- Joins the two side plates of a robot's upper arm into one stiff beam.
- Datum: the elbow axis; x points forward along the fork, y up (mm).
- The plates' inner faces are 84 apart. Each has M6 clearance holes at (−304, 38), (−256, 38), (−193, 26), (−193, −36), (−142, −17) and (−266, −24), and 6 mm dowels at (−310, −32) and (−150, 30).
- The folded forearm rolls past below. Keep out of a 58 radius about (−226, −101), over the full width. Within 18 of the middle plane, from x = −240 to −175, stay above y = −41.
- In a brake stop, the payload twists the arm with about 90 N m.
- 60 a year.

One solid piece between the plates holds them parallel and at the right distance, so I mill it from a 6061-T6 block, 84 mm wide. The twist is only 90 / 0.084 = 1,100 N up on one plate and down on the other. Position matters more than strength.

Each side has six M6 threads, 14 mm deep, and two dowel holes, 8 mm deep.

The belly is hollowed to a 60 mm radius for the rolling forearm. A trough 40 mm wide, with its floor at y = −39.5, gives the forearm's corners more room in the middle.

A pocket 44 mm wide, open at the top, takes out about 1 kg. It leaves a floor at least 15 mm thick and stops short of the threads. A 36 mm cross hole lightens the front end. The block is milled from both sides, then pocketed from above and below, and powder coated. The two side faces, the threads and the dowel holes are masked, as about 0.08 mm of powder on each face would set the plates 0.16 mm too far apart.

CAD program (CadQuery, mm):

```python
"""Arm web."""

import math
import cadquery as cq

EYE = 22
SIDE_IN = 42
PITCH = 1
LEAD_IN = 0.5
SCREW = 6
DOWEL = 6
DOWEL_FIT = 0.01
FORK_SCREWS = [(-304, 38), (-256, 38), (-193, 26), (-193, -36), (-142, -17), (-266, -24)]
FORK_DOWELS = [(-310, -32), (-150, 30)]
WEB_HOLLOW = [(-270, -38, 14), (-226, -101, -60), (*FORK_SCREWS[3], 7)]
WEB_TROUGH, WEB_TROUGH_HALF, WEB_TROUGH_FLOOR = (-250, -165), 20, 39.5


def polar(radius, angle, about=(0, 0)):
    return (about[0] + radius * math.cos(math.radians(angle)), about[1] + radius * math.sin(math.radians(angle)))


def heading(a, b):
    return math.degrees(math.atan2(b[1] - a[1], b[0] - a[0]))


def outline(workplane, *circles):
    """The outline drawn taut round circles (x, y, radius), anticlockwise; a negative radius is a hollow."""
    tangents = []
    for a, b in zip(circles, circles[1:] + circles[:1]):
        out = heading(a, b) - math.degrees(math.acos((a[2] - b[2]) / math.dist(a[:2], b[:2])))
        tangents.append((polar(a[2], out, a), polar(b[2], out, b)))
    sketch = workplane.moveTo(*tangents[0][0])
    for (_, end), following in zip(tangents, tangents[1:] + tangents[:1]):
        sketch = sketch.lineTo(*end).tangentArcPoint(following[0], relative=False)
    return sketch.close()


def pocket(x0, x1, half, start, end, r):
    """A round-cornered block between two levels of the XZ plane."""
    return (
        cq.Workplane("XZ")
        .workplane(offset=start)
        .center((x0 + x1) / 2, 0)
        .rect(x1 - x0, 2 * half)
        .extrude(end - start)
        .edges("|Y")
        .fillet(r)
    )


web = outline(
    cq.Workplane("XY").workplane(offset=-SIDE_IN),
    (-320, -38, 14), *WEB_HOLLOW, (-140, -14, 14), (-142, 34, 14), (-320, 36, 14),
).extrude(2 * SIDE_IN)
web = web.cut(pocket(-324, -205, EYE, -60, 24, 10))
web = web.cut(pocket(*WEB_TROUGH, WEB_TROUGH_HALF, WEB_TROUGH_FLOOR, 60, 10))  # for the forearm's corners
web = web.copyWorkplane(cq.Workplane("XY", origin=(0, 0, SIDE_IN))).pushPoints([(-172, 0)]).hole(36)  # lightening

for side in (1, -1):
    face = cq.Workplane(cq.Plane(origin=(0, 0, side * SIDE_IN), xDir=(1, 0, 0), normal=(0, 0, side)))
    web = (
        web.copyWorkplane(face)
        .pushPoints([(x, side * y) for x, y in FORK_SCREWS])
        .cboreHole(SCREW - PITCH, SCREW, 14, 14 + 2 * PITCH)
    )
    # Fitted bores with a lead-in.
    web = (
        web.copyWorkplane(face)
        .pushPoints([(x, side * y) for x, y in FORK_DOWELS])
        .cskHole(DOWEL - DOWEL_FIT, DOWEL - DOWEL_FIT + 2 * LEAD_IN, 90, 8)
    )

result = web
```
